To change the angle of a rotary evaporator's head, the user pushes a catch to the right with one finger and holds it there. This is the piece the finger touches, on top of the column. Heights are from the top of the column's cap, and sideways positions from the column's centre.

- The catch's steel tail comes up through the cap. It is 3 mm thick, spans 28 to 40 mm right of centre and rises 14 mm.
- The tail has one 3.2 mm hole, 34 mm right of centre and 9 mm up.
- The tail's front face is 9.1 mm behind the column's front. Stay within that depth.
- Travel is 5 mm to the right, against 4.5 to 7 N.
- The piece must not rub on the cap or twist on the tail.
- Users wear gloves and wipe it with ethanol.
- 3,000 are needed each year.

Seven newtons is a light push, so a hollow moulding in PC-ABS with 1.7 mm walls is enough. It is open at the back, toward the tail, and drafted by 1° so that it leaves the mould that way. How it takes repeated wiping with ethanol is to be tested.

The finger pushes on a nearly upright step, about 11 mm high, on the left of a hump. The hump slopes away to the right, where nobody needs to push.

The tail offers one hole, so one 2.9 mm tapping screw holds the slider, in a 6.2 mm boss. One screw alone would let it swing. The foot is therefore 59 mm long and runs 0.3 mm above the cap. If the slider turns, an end of the foot touches the cap after 0.3 / 29, or 0.6°. In normal use the gap keeps it from rubbing.

The part in OpenSCAD (millimetres):

```openscad
// Tilt slider.
// x runs right from the column's centre, y up from the head's tilt pivot, 98 mm below the cap's top,
// and z from the tail's front face toward the user.

$fn = 96;
eps = 0.01;

WALL = 3;
COLUMN_FRONT = 87;
COLUMN_TOP = 515;
SKIN = 2.5;
PLATE_Y = COLUMN_FRONT + SKIN;  // carriage plate
PLATE_T = 6;
PLATE_BACK = PLATE_Y + PLATE_T;
PIVOT_Z = 420;
CATCH_Y = PLATE_BACK + 0.6;
SLIDER_SCREW = [34, 107];

foot = COLUMN_TOP + WALL + 0.3 - PIVOT_Z;
depth = CATCH_Y - COLUMN_FRONT;
shell = 1.7;
ceiling = depth - shell;

// Counter-clockwise corners: [x, y, R] rounds that corner
side = [
    [4, foot], [63, foot], [63, 106, 2.5], [47, 109, 10],
    [37, 117, 5], [27.5, 117, 3], [27, 106, 2], [4, 106, 2.5]
];

function slope(length, angle) = length * tan(angle);
function xy(p) = [p[0], p[1]];
function unit(v) = v / norm(v);
function left(v) = [-v[1], v[0]];

// Points of corner b between a and c, with both edges moved inward by inset
function corner(a, b, c, inset) =
    let (
        u = unit(xy(b) - xy(a)),
        v = unit(xy(c) - xy(b)),
        miter = (left(u) + left(v)) / (1 + u * v)
    )
    len(b) == 2 ? [xy(b) + inset * miter] :
    let (
        turn = atan2(cross(u, v), u * v),
        r = sign(turn) * b[2],
        centre = xy(b) + r * miter,
        start = atan2(u[0], -u[1]),
        steps = ceil($fn * abs(turn) / 360)
    )
    [for (i = [0:steps])
        let (t = start + turn * i / steps)
        centre + (inset - r) * [cos(t), sin(t)]];

function outline(points, inset = 0) =
    let (n = len(points))
    [for (i = [0:n - 1])
        each corner(points[(i + n - 1) % n], points[i], points[(i + 1) % n], inset)];

// Outline moved inward by inset at z0, narrowing by its draft toward z1
module prism(points, z0, z1, taper = 0, inset = 0) {
    low = outline(points, inset);
    high = outline(points, inset + slope(z1 - z0, taper));
    n = len(low);
    polyhedron(
        points = concat(
            [for (p = low) [p[0], p[1], z0]],
            [for (p = high) [p[0], p[1], z1]]
        ),
        faces = concat(
            [[for (i = [0:n - 1]) i]],
            [[for (i = [n - 1:-1:0]) n + i]],
            [for (i = [0:n - 1])
                let (j = (i + 1) % n)
                [i, n + i, n + j, j]]
        ),
        convexity = 4
    );
}

module slider() {
    difference() {
        union() {
            difference() {
                prism(side, 0, depth, 1);
                prism(side, -eps, ceiling, 1, shell - slope(eps, 1));
            }
            // screw post, narrowing toward its open end
            translate(SLIDER_SCREW)
                cylinder(h = ceiling + eps, r1 = 6.2 / 2 - slope(ceiling, 1), r2 = 6.2 / 2);
        }
        // screw bore
        translate([SLIDER_SCREW[0], SLIDER_SCREW[1], -eps])
            cylinder(
                h = ceiling + eps,
                r1 = 2.4 / 2 + slope(eps, 0.5),
                r2 = 2.4 / 2 - slope(ceiling, 0.5)
            );
    }
}

slider();
```
